On a flat lid, 63 mm wide, sit a small circuit board and its leads. They need a cover against knocks and snagging when people lift the machine out by hand.

Datum: the lid's front edge, x to the rear, y from the centre line, positive to the right as one looks down on the lid and to the rear, heights from its outer face. The board is 48 x 28 mm, centred at x 71, and its parts reach 8.6 mm high. Three leads arrive from the front along the centre line, under a clip 10 mm wide and 3.6 mm high at x 22. Others leave the board rearward at up to 7 mm high and go down through the lid at x 137.

There are M2.5 threads at x 30, 44 and 161.5, y ±26.5. Two more screws, with 6 mm washers, already hold the lid at x 126 and 174, y -24.5, and must stay reachable. Stay below 14 mm in height. It need not be dust-tight. Volume is 400 a year.

The contents are wide at the board and narrow ahead of it, and the cover follows them: a hat 37 mm wide, then a channel 20.4 mm wide, open at the front for the leads. Both come from one blank of 1.2 mm 5052, cut by laser, folded and powder coated black. At this volume no pressing tool would pay.

It stands 11 mm high, which leaves 1.2 mm above the board's parts. Feet folded outward lie on the lid and take six screws. Their holes are 3.4 mm for M2.5, because they lie beyond two bends and move with the folding.

The foot on one side is cut away for 13 mm round the lid's own screw at x 126, so that screw can be undone with the cover on. The cover ends at x 167, 4 mm ahead of the other one's washer.

A rear wall closes the hat. At its front there is none: a gap about 7 mm wide stays open on each side of the channel, accepted because dust is no concern here.

CAD program (FreeCAD, mm):

```python
"""Wire cover. A wide hat over the sensor board that runs on as a narrow channel.

It is drawn top down: x runs to the rear from its own front edge, which lies 6.6 mm behind the lid's,
y is the brief's, and z runs from the cover's top to the lid at z = 11.
The constants' places along the lid are 48 mm more than the brief's x.
"""

import FreeCAD as App
import Part
from FreeCAD import Vector

FOLDED_CLEAR = 3.4  # for an M2.5 screw in a hole that lies beyond a bend
HOUSING_W = 60.6
SHEET = 1.2
BEND_R = 1.2
BEND_OUT = BEND_R + SHEET
RELIEF = BEND_OUT + 0.5  # at each folded corner
SEAM = 0.4
BOX_W = HOUSING_W + 2 * SHEET  # the lid's width
HAT_H = 11
HAT_W = 37
HAT_AT, HAT_END = 86.2, 215
HAT_NOTCH = (167, 180)
CHANNEL_W = 20.4
CHANNEL_AT, CHANNEL_END = 54.6, 85
CHANNEL_TAB_AT = 71.7
CHANNEL_TAB_W = 61.4
HAT_SCREW_Y = 26.5
HAT_FRONT_Z, HAT_REAR_Z = (78, 92), 209.5


def fold(middle, normal, thickness=SHEET, radius=BEND_R):
    """The face of a bent sheet, from the corners of its middle line. Its bends are square."""
    bend = radius + thickness / 2
    sides, ends = [], []
    for side in (-thickness / 2, thickness / 2):
        edges = []
        along = (middle[1] - middle[0]).normalize()
        at = middle[0] + normal.cross(along) * side
        ends.append(at)
        for corner, after in zip(middle[1:], middle[2:]):
            turned = (after - corner).normalize()
            centre = corner + (turned - along) * bend
            start = corner - along * bend + normal.cross(along) * side
            end = corner + turned * bend + normal.cross(turned) * side
            mid = centre + (along - turned).normalize() * start.distanceToPoint(centre)
            edges.append(Part.LineSegment(at, start).toShape())
            edges.append(Part.Arc(start, mid, end).toShape())
            at, along = end, turned
        last = middle[-1] + normal.cross(along) * side
        edges.append(Part.LineSegment(at, last).toShape())
        ends.append(last)
        sides.append(edges)
    first_end = Part.LineSegment(ends[2], ends[0]).toShape()
    last_end = Part.LineSegment(ends[1], ends[3]).toShape()
    return Part.Face(Part.Wire(sides[0] + [last_end] + sides[1][::-1] + [first_end]))


def block(xs, ys, zs):
    """A box between two values on each axis."""
    low = [min(v) for v in (xs, ys, zs)]
    return Part.makeBox(*(abs(v[1] - v[0]) for v in (xs, ys, zs)), Vector(*low))


def rear_wall(length, web_width, width, height):
    """A wall bent up at the end of a web, with a relief beside each side wall's bend."""
    half = web_width / 2 - RELIEF
    middle = [
        Vector(length - RELIEF, -half, SHEET / 2),
        Vector(length - SHEET / 2, -half, SHEET / 2),
        Vector(length - SHEET / 2, -half, height),
    ]
    wall = fold(middle, Vector(0, -1, 0)).extrude(Vector(0, 2 * half, 0))
    return wall.fuse(block((length - SHEET, length), (-width / 2, width / 2), (RELIEF, height))).removeSplitter()


def web_end(length, width):
    """What a web gives up to its rear wall."""
    return block((length - RELIEF, length), (-width / 2, width / 2), (0, RELIEF))


HAT_L = HAT_END - CHANNEL_AT


def hat(x, width, span):
    half = [(span / 2, HAT_H - SHEET / 2), ((width - SHEET) / 2, HAT_H - SHEET / 2), ((width - SHEET) / 2, SHEET / 2)]
    return [Vector(x, y, z) for y, z in half + [(-y, z) for y, z in half[::-1]]]


channel_l, hat_from = CHANNEL_END - CHANNEL_AT, HAT_AT - CHANNEL_AT
X = Vector(1, 0, 0)
cover = fold(hat(0, CHANNEL_W, CHANNEL_TAB_W), X).extrude(X * channel_l)
cover = cover.multiFuse([
    fold(hat(hat_from, HAT_W, BOX_W), X).extrude(X * (HAT_L - hat_from)),
    block((channel_l, hat_from), (RELIEF - CHANNEL_W / 2, CHANNEL_W / 2 - RELIEF), (0, SHEET)),
]).removeSplitter()
cover = cover.cut(block((0, CHANNEL_TAB_AT - CHANNEL_AT), (-BOX_W, BOX_W), (HAT_H - BEND_OUT, HAT_H)))
cover = cover.cut(block([z - CHANNEL_AT for z in HAT_NOTCH], (-BOX_W, 0), (HAT_H - BEND_OUT, HAT_H)))
cover = cover.cut(web_end(HAT_L, HAT_W))
cover = cover.fuse(rear_wall(HAT_L, HAT_W, HAT_W - 2 * (SHEET + SEAM), HAT_H - SEAM)).removeSplitter()
for z in (*HAT_FRONT_Z, HAT_REAR_Z):
    for y in (-HAT_SCREW_Y, HAT_SCREW_Y):
        cover = cover.cut(Part.makeCylinder(FOLDED_CLEAR / 2, HAT_H + 2, Vector(z - CHANNEL_AT, y, -1)))

result = cover.removeSplitter()
Part.show(result)
```
